One long wall of a clear, sliding optical case, 235 mm from end to end, stands on a 3 mm deck whose edge has notches 12.15 mm wide and 3 mm deep, centred 40, 125 and 210 mm from the front. The lid rests 50 mm above the deck. Two corner blocks, 136 and 227.5 mm from the front, have tenons 5 mm wide and 5 mm high that must be held at the top edge. The end walls butt against the inner face.

A lid switch hangs inside on two M2 screws, 6.5 mm apart. They are centred 59 mm from the front and 44 mm above the deck, and the switch must be adjustable to the lid. Outside, a fixed shell wall runs 2.5 mm away, and a guide strip only 0.5 mm away at 24 mm above the deck. The wall carries little more than the lid and its own cables. Output is 10 a year.

What matters here is a flat outer face, since a strip passes 0.5 mm from it. Cast acrylic sheet, 3 mm thick and laser-cut, gives that face as delivered and keeps the optics in view.

The plate is 235 x 50 mm. Three 12 mm tabs, 3 mm long, drop into the deck's notches with 0.15 mm of play and set the wall's place while it is cemented. Two notches in the top edge, 5.15 mm wide and 5 mm deep, take the corner blocks' tenons, so a lid screw's pull doesn't hang on a butt joint alone.

The switch's holes are 2.6 mm for M2 screws, which allows 0.3 mm of setting each way. Their heads are 2 mm high and stand outside, 0.5 mm clear of the shell wall. They lie about 20 mm above the guide strip, so the two never meet.

The model, in CadQuery:

```python
"""Case far wall."""

import cadquery as cq

T = 3  # cast acrylic sheet
TAB, TAB_PLAY = 12, 0.15  # tabs that locate the panels for cementing
M2_LOOSE = 2.6
SHELL_W = 92
SHELL_IN = SHELL_W / 2 - T
BLOCK, BLOCK_T, BLOCK_TENON = 9, 5, 5  # corner blocks for the lid screws
STRIP_T = 2
STRIP_GAP = 0.5
CASE_X = 65
CASE_END = 300
CASE_FAR = SHELL_IN - STRIP_T - STRIP_GAP
CASE_Z, CASE_H = 6, 62
DECK, CEILING = CASE_Z + T, CASE_H - T
BAY_Y = -50
NOTCH_X = 201
FAR_TABS = (105, 190, 275)
CASE_BLOCKS = [(NOTCH_X, CASE_FAR - T - BLOCK / 2), (CASE_END - T - BLOCK / 2, CASE_FAR - T - BLOCK / 2), (CASE_END - T - BLOCK / 2, BAY_Y + T + BLOCK / 2)]
LID_SWITCH_X = 124
LID_SWITCH_DROP = 6
LID_SWITCH_PITCH = 6.5

LID_SWITCH_HOLES = [(LID_SWITCH_X + side * LID_SWITCH_PITCH / 2, CEILING - LID_SWITCH_DROP) for side in (-1, 1)]


def tabs(places, wide, high):
    return cq.Workplane("XY").pushPoints(places).rect(wide, high).extrude(T)


def block_notches(xs, top):
    """Notches in a wall's top edge for the corner blocks' tenons."""
    return tabs([(x, top) for x in xs], BLOCK_TENON + TAB_PLAY, 2 * BLOCK_T)


def case_wall(start, end, tab_places):
    """A wall that stands on the deck, from its first end, with its tabs."""
    return (
        cq.Workplane("XY")
        .box(end - start, CEILING - DECK, T, centered=False)
        .union(tabs([(at - start, -T / 2) for at in tab_places], TAB, T))
    )


wall = (
    case_wall(CASE_X, CASE_END, FAR_TABS)
    .cut(block_notches([x - CASE_X for x, y in CASE_BLOCKS if y > 0], CEILING - DECK))
    .pushPoints([(x - CASE_X, z - DECK) for x, z in LID_SWITCH_HOLES])
    .circle(M2_LOOSE / 2)  # oversize, so that the lid switch can be set to the lid
    .cutBlind(T)
)

result = wall
```
